Where the power lead enters a servo motor, its cores leave their jacket and need a lid that also holds the lead. Datum: the housing's flat top, midway between two M2.5 threads at x = -7.9 and 7.9; y points rearward.

Three phase wires come up at y = 7.7, spaced 4.1 mm. An earth screw at (6.7, -6) stands 3.6 mm high. The 6.5 mm lead leaves forward, with its axis 7.2 mm up. A soft bush is already moulded onto it: its neck is an arch of 4.15 mm radius, with sides that flare 3° down to the rim. The neck is 2.7 mm long, between an outer nose and an inner plate 11.6 mm wide that reaches 12.3 mm up. The lead is soldered before the lid goes on.

A rubber gasket of 1.5 mm, to be squeezed to 1.2, lies under the rim. Stay below 20 mm in height and ahead of y = 20. The housing gets hot to the touch, and water jets may hit it. 20,000 a year.

Since the lead is already soldered, the lid must come down over it. Its slot is therefore open at the rim. The slot's arch has a 4.0 mm radius, so the bush's neck is squeezed 0.15 mm all round, and the flare wedges it tight as the screws pull down. The wall there is 2.5 mm thick and sits between nose and plate, which take a push or a pull on the lead.

I mould it in flame-retardant, glass-filled PBT, which keeps its shape on a warm housing and adds insulation over the cores. It is 22 x 25 mm, with 1.5 mm walls and 1° of draft, and its top is 14 mm above the housing.

The screws sit in side-open wells, with their heads seated 3 mm below the top. Under each, a solid column ends in a collar that reaches 1.2 mm below the rim and lands on the metal. That fixes the gasket's squeeze and keeps the screws' force off the thin walls.

CAD program (FreeCAD, mm):

```python
"""Power cover.

The origin is midway between the screws, at the rim: 1.2 mm above the housing's flat top.
FRAME, POWER_BASE, COVER_TOP, POWER_WELL_Z and OUTLET_Z are heights above the motor's underside, 40 mm below that top.
"""

import math
import FreeCAD as App
import Part
from FreeCAD import Vector

FRAME = 40
DRAFT = 1
LOW_DRAFT = 0.6
GASKET = 1.2
COVER_TOP = 54
COVER_WALL = 1.5
COVER_EDGE_R = 0.5
POWER_WELL_Z = 51
WELL_WALL = 1.1
COVER_HOLE = 2.7
COVER_BOSS_R = 3
COVER_COLLAR_D = 4.6
POWER_BASE = FRAME + GASKET
POWER_W, POWER_FRONT, POWER_BACK, POWER_CORNER_R, POWER_WELL_R = 22, -13.5, 11.5, 1, 3.3
POWER_SCREWS = [(-7.9, 0), (7.9, 0)]
POWER_CABLE = 6.5
OUTLET_Z = 47.2
BUSH_WALL, BUSH_SEAT, BUSH_TAPER, SQUEEZE = 0.9, 2.5, 3, 0.15


def polar(radius, angle):
    return radius * math.cos(math.radians(angle)), radius * math.sin(math.radians(angle))


def outline(arcs, inset, z):
    """A closed wire of arcs (x, y, radius, start, end), counterclockwise, joined by straight lines."""
    points = []
    for x, y, radius, start, end in arcs:
        r = radius - inset if end > start else radius + inset
        points.append([Vector(x, y, z) + Vector(*polar(r, a), 0) for a in (start, (start + end) / 2, end)])
    edges = []
    for i, arc in enumerate(points):
        edges.append(Part.LineSegment(points[i - 1][2], arc[0]).toShape())
        edges.append(Part.Arc(*arc).toShape())
    return Part.Wire(edges)


def drafted(arcs, z, amount, angle):
    """An extrusion that narrows by the draft angle as it leaves its outline."""
    inset = abs(amount) * math.tan(math.radians(angle))
    return Part.makeLoft([outline(arcs, 0, z), outline(arcs, inset, z + amount)], True, True)


def drafted_circles(points, d, z, amount, angle):
    height = abs(amount)
    end_r = d / 2 - height * math.tan(math.radians(angle))
    way = Vector(0, 0, math.copysign(1, amount))
    return [Part.makeCone(d / 2, end_r, height, Vector(x, y, z), way) for x, y in points]


def power_plan():
    r = POWER_CORNER_R
    x, front, back = POWER_W / 2 - r, POWER_FRONT + r, POWER_BACK - r
    return [(x, front, r, -90, 0), (x, back, r, 0, 90), (-x, back, r, 90, 180), (-x, front, r, 180, 270)]


def power_wells(radius):
    """The two screw wells, each open to its side."""
    wells = []
    for x, y in POWER_SCREWS:
        left, right = sorted((x, x + math.copysign(POWER_W / 2, x)))
        wells.append([(right, y, radius, -90, 90), (left, y, radius, 90, 270)])
    return wells


def power_mouth():
    r = COVER_EDGE_R
    x = POWER_W / 2 - COVER_WALL - r
    front, back = POWER_FRONT + BUSH_SEAT + r, POWER_BACK - COVER_WALL - r
    side = COVER_BOSS_R + r
    (left, left_y), (right, right_y) = POWER_SCREWS
    return [
        (x, front, r, -90, 0),
        (x, right_y - side, r, 0, 90),
        (right, right_y, COVER_BOSS_R, -90, -270),
        (x, right_y + side, r, -90, 0),
        (x, back, r, 0, 90),
        (-x, back, r, 90, 180),
        (-x, left_y + side, r, 180, 270),
        (left, left_y, COVER_BOSS_R, 90, -90),
        (-x, left_y - side, r, 90, 180),
        (-x, front, r, 180, 270),
    ]


def cover_skin(plan, wells, well_r, well_z, base):
    top = COVER_TOP - base
    skin = drafted(plan, 0, top, DRAFT)
    for well in wells(well_r):
        skin = skin.cut(drafted(well, well_z - base, COVER_TOP - well_z, -DRAFT))
    return skin.makeFillet(COVER_EDGE_R, [e for e in skin.Edges if e.CenterOfMass.z > top - 0.01])


def cover_room(mouth, wells, well_r, well_z, base):
    ceiling = COVER_TOP - COVER_WALL - base
    room = drafted(mouth, 0, ceiling, DRAFT)
    for well in wells(well_r + WELL_WALL):
        room = room.cut(drafted(well, ceiling, well_z - COVER_TOP, DRAFT))
    return room


def cover_holes(screws, well_z, base):
    return drafted_circles(screws, COVER_HOLE, well_z - base, base - GASKET - well_z, -LOW_DRAFT)


def cover_collars(screws):
    """They land on the motor and so set the gasket's squeeze."""
    return drafted_circles(screws, COVER_COLLAR_D, 0, -GASKET, DRAFT)


def arch(radius, base, front):
    """Round over the cable, with flat sides that flare down to the cover's rim."""
    (x, y), drop = polar(radius, BUSH_TAPER), OUTLET_Z - base
    foot = x + (y + drop) * math.tan(math.radians(BUSH_TAPER))
    right, left = Vector(x, front, drop + y), Vector(-x, front, drop + y)
    top = Vector(0, front, drop + radius)
    sides = Part.makePolygon([left, Vector(-foot, front, 0), Vector(foot, front, 0), right])
    return Part.Face(Part.Wire([Part.Arc(right, top, left).toShape()] + sides.Edges))


def bush_slot(cable, front, base):
    """It is open at the rim, so the cover goes down over the finished lead."""
    return arch(cable / 2 + BUSH_WALL - SQUEEZE, base, front).extrude(Vector(0, BUSH_SEAT + 0.5, 0))


def power_slot():
    return bush_slot(POWER_CABLE, POWER_FRONT, POWER_BASE)


cover = cover_skin(power_plan(), power_wells, POWER_WELL_R, POWER_WELL_Z, POWER_BASE)
cover = cover.multiFuse(cover_collars(POWER_SCREWS)).removeSplitter()
cover = cover.cut(power_slot())
cover = cover.cut(cover_room(power_mouth(), power_wells, POWER_WELL_R, POWER_WELL_Z, POWER_BASE))
for hole in cover_holes(POWER_SCREWS, POWER_WELL_Z, POWER_BASE):
    cover = cover.cut(hole)

result = cover.removeSplitter()
Part.show(result)
```
